- Closed housing for the right wheel's gear train in a small robot used among loose sand. One is needed.
- Datum: wheel axle at the joint face with the cover; u rearward, v up, w outward, in mm.
- Motor: 20 across, 15 over flats that face fore and aft, 25 long, with a 6.15 boss and M2 holes 12.4 apart. Axis at (45.7, 14.8), mounting face at w 16.3.
- Gear pins, 2 × 16, at (36.1, 11.7), (24.7, 8.0) and (12.4, 4.0), from w -1 to 15. Their gears end at w 13.1, 12.4 and 8.7; the largest is 20.7 across, on the third pin. The output gear on the axle is as large, from w 1 to 5.
- Axle bush: 6.08 knurled, 2.7 long, flange face at w 17.8. A 10 × 2 felt washer lies on it.
- Wheel: hub from w 20.5; tyre of radius 31 from w 21 to 33.
- Floor at v -8.5, open under the axle from u -11 to 11 and w -2.9 to 18.5; 2.9 mm screws come up at (u, w) = (-17.5, 7) and (63, 26).
- Cover screws, 2.2 mm, at (-8, 17), (33, -4), (67, 24).
- Wheel torque: 0.23 N m peak.

The motor must lie behind a tyre of 31 mm radius without touching it, so the case is L-shaped. Its wide part begins at u 34, 3 mm behind the tyre, and its end wall at w 32 to 34 surrounds the motor's body with 0.4 mm to spare.

I print it in PA12 powder: a single case with blind holes, pillars and an undercut box is no work for a mould. The bearing seats are reamed afterwards in one jig, since the gear centres depend on them.

Walls are 2 mm, but 3 mm behind and above the motor, whose box is open below and stands on the floor. Under the third gear the floor is relieved to leave 0.6 mm round the teeth, and about 1.6 mm of wall remains. The pin holes are blind and end 0.3 mm beyond the pins, so the closed case traps them. Small bosses stop 0.3 mm short of each gear.

Outside the bush a collar, bored to 10.5 mm, shelters the felt and ends 0.7 mm short of the hub. Two 15 mm high feet take the floor screws.

CAD program (CadQuery, mm):

```python
"""Right gear case.

The left case is built first, with x = u, y = v and z = w, and then mirrored: in the result y points down (y = -v).
"""

from math import cos, radians, sin
import cadquery as cq

SIDES = (1, -1)  # above and below the motor's axis
ORIGIN = [(0, 0)]
PILOT_29 = 2.3
PILOT_22 = 1.7
CLEAR_M2 = 2.4
TRAY_WALL, TRAY_BOTTOM = 2.5, -11
FLOOR = TRAY_BOTTOM + TRAY_WALL
MODULE = 0.5
SHIFT = 0.3
MOTOR_TEETH, PINION_TEETH, GEAR_TEETH, OUTPUT_TEETH = 10, 12, (30, 36, 40), 40
TRAIN_ANGLE = 18
GEAR_T = 3
OUTPUT_T = 4
PINION_L = 4.4
GEAR_GAP = 0.7
END_FLOAT = 0.3
TIP_ROOM = 0.6
PIN_D = 2
PIN_L = 16
PIN_W = -1
PIN_FLOORS = (PIN_W - END_FLOAT, PIN_W + PIN_L + END_FLOAT)  # blind holes trap each pin between cover and case
OUTPUT_W = 1
MIDDLE_W = OUTPUT_W + OUTPUT_T + GEAR_GAP
GEAR_W = (MIDDLE_W, MIDDLE_W + GEAR_T + GEAR_GAP, MIDDLE_W)
PINION_WAY = (1, -1, -1)  # the side of its gear on which each pinion stands
MESHES = list(zip((MOTOR_TEETH, PINION_TEETH, PINION_TEETH, PINION_TEETH), (*GEAR_TEETH, OUTPUT_TEETH)))
CENTRES = [sum(MODULE * (a + b) / 2 for a, b in MESHES[k:]) for k in range(4)]
MOTOR_AT, *PIN_AT = [(c * cos(radians(TRAIN_ANGLE)), c * sin(radians(TRAIN_ANGLE))) for c in CENTRES]
CASE_OUTLINE = ((-14, FLOOR), (72, FLOOR), (72, 29), (30, 29), (20, 26), (-4, 24), (-14, 19))
CASE_WALL = 2
CASE_DEPTH = 14.3
BULGE_R = 13.5
CASE_OUT = CASE_DEPTH + CASE_WALL
MOTOR_BOX_U, MOTOR_BOX_W = 34, 34
COVER_SCREWS = ((-8, 17), (33, -4), (67, 24))
CASE_FEET = ((-17.5, 7), (63, 26))  # u, w of the screws from below
THRUST_BOSS_D, PIN_CAP_H, FOOT_D, FOOT_H = 4.4, 1, 8, 15
DIMPLE_AT, DIMPLE_D, DIMPLE_H = (66, 12), 5, 0.6  # u, w of the round recess in its top
MOTOR_D = 20
MOTOR_FLATS = 15
MOTOR_HOLES = 12.4
MOTOR_SEAT = 6.2
BUSH_SEAT = 6
BUSH_L = 2.7
FLANGE_T = 0.8
BUSH_W = CASE_DEPTH + BUSH_L
FELT_D = 10
FELT_T = 2
HUB_W = 20.5


def block(x0, x1, y0, y1, z0, z1):
    return cq.Workplane("XY", origin=(x0, y0, z0)).box(x1 - x0, y1 - y0, z1 - z0, centered=False)


def rods(points, d, start, end, along="z"):
    """Cylinders along an axis; the points give the other two coordinates, in the order x, y, z."""
    if along == "y":
        return cq.Workplane("XZ", origin=(0, end, 0)).pushPoints(points).circle(d / 2).extrude(end - start)
    return cq.Workplane("XY", origin=(0, 0, start)).pushPoints(points).circle(d / 2).extrude(end - start)


def drilled(d, depth):
    """A drilled hole from z = 0 up, with its point."""
    return (
        cq.Workplane("XZ")
        .polyline([(0, -2), (d / 2, -2), (d / 2, depth), (0, depth + 0.3 * d)])
        .close()
        .revolve(360, (0, 0), (0, 1))
    )


def tip_d(teeth, shift):
    return MODULE * (teeth + 2 + 2 * shift)


def stage_ends(k):
    """The w of the two ends of a compound gear."""
    return GEAR_W[k] - PINION_L * (PINION_WAY[k] < 0), GEAR_W[k] + GEAR_T + PINION_L * (PINION_WAY[k] > 0)


def case_body(height, inset=0):
    outline = cq.Wire.makePolygon([cq.Vector(*p) for p in CASE_OUTLINE], close=True)
    outline = outline.fillet2D(4, [v for v in outline.Vertices() if v.Y > 0])
    if inset:
        outline = outline.offset2D(-inset)[0]
    body = cq.Workplane("XY").add(outline).toPending().extrude(height)
    return body.union(rods(ORIGIN, 2 * (BULGE_R - inset), 0, height))


def motor_body(height, grow=0):
    flats = cq.Workplane("XY").rect(MOTOR_FLATS + 2 * grow, 2 * MOTOR_D).extrude(height)
    return cq.Workplane("XY").circle(MOTOR_D / 2 + grow).extrude(height).intersect(flats)


MOTOR_SCREWS = [(MOTOR_AT[0], MOTOR_AT[1] + s * MOTOR_HOLES / 2) for s in SIDES]


def make_left_gear_case():
    rear, top = CASE_OUTLINE[2]
    motor_box = block(MOTOR_BOX_U, rear, FLOOR, top, CASE_OUT, MOTOR_BOX_W).edges("|Z and >X and >Y").fillet(4)
    case = (
        case_body(CASE_OUT)
        .union(motor_box)
        .cut(case_body(CASE_DEPTH, CASE_WALL))
        .cut(rods([PIN_AT[2]], tip_d(GEAR_TEETH[2], -SHIFT) + 2 * TIP_ROOM, 0, CASE_DEPTH))
        .cut(block(MOTOR_BOX_U + CASE_WALL, rear - CASE_WALL - 1, FLOOR, top - CASE_WALL - 1, CASE_OUT, MOTOR_BOX_W - CASE_WALL))
        .union(rods(PIN_AT, THRUST_BOSS_D + 1, CASE_OUT, CASE_OUT + PIN_CAP_H))
        .cut(motor_body(MOTOR_BOX_W, 0.4).translate((*MOTOR_AT, CASE_OUT)))
    )
    for k, at in enumerate(PIN_AT):
        case = case.union(rods([at], THRUST_BOSS_D, stage_ends(k)[1] + END_FLOAT, CASE_DEPTH))
    case = (
        case.union(rods(COVER_SCREWS, 6, 0, CASE_DEPTH))
        .union(rods(ORIGIN, FELT_D + 3.5, CASE_OUT, BUSH_W + FLANGE_T + FELT_T))
        .union(rods(CASE_FEET, FOOT_D, FLOOR, FLOOR + FOOT_H, along="y"))
    )
    u, w = CASE_FEET[0]
    case = case.union(block(u, CASE_OUTLINE[0][0] + 1, FLOOR, FLOOR + FOOT_H, w - 3, w + 3))
    u, w = CASE_FEET[1]
    case = case.union(block(u - 1, u + 1, FLOOR, FLOOR + FOOT_H, CASE_OUT, MOTOR_BOX_W))
    case = (
        case.cut(rods(CASE_FEET, PILOT_29, FLOOR, FLOOR + FOOT_H, along="y"))
        .cut(rods(ORIGIN, FELT_D + 0.5, BUSH_W, HUB_W))
        .cut(rods(ORIGIN, BUSH_SEAT, CASE_DEPTH, BUSH_W))
    )
    for u, v in PIN_AT:
        case = case.cut(drilled(PIN_D, PIN_FLOORS[1]).translate((u, v, 0)))
    return (
        case.cut(rods([MOTOR_AT], MOTOR_SEAT, CASE_DEPTH, CASE_OUT))
        .cut(rods(MOTOR_SCREWS, CLEAR_M2, CASE_DEPTH, CASE_OUT))
        .cut(rods(COVER_SCREWS, PILOT_22, 0, 9))
        .cut(rods([DIMPLE_AT], DIMPLE_D, top - DIMPLE_H, top, along="y"))
    )


result = make_left_gear_case().mirror("XZ")
```
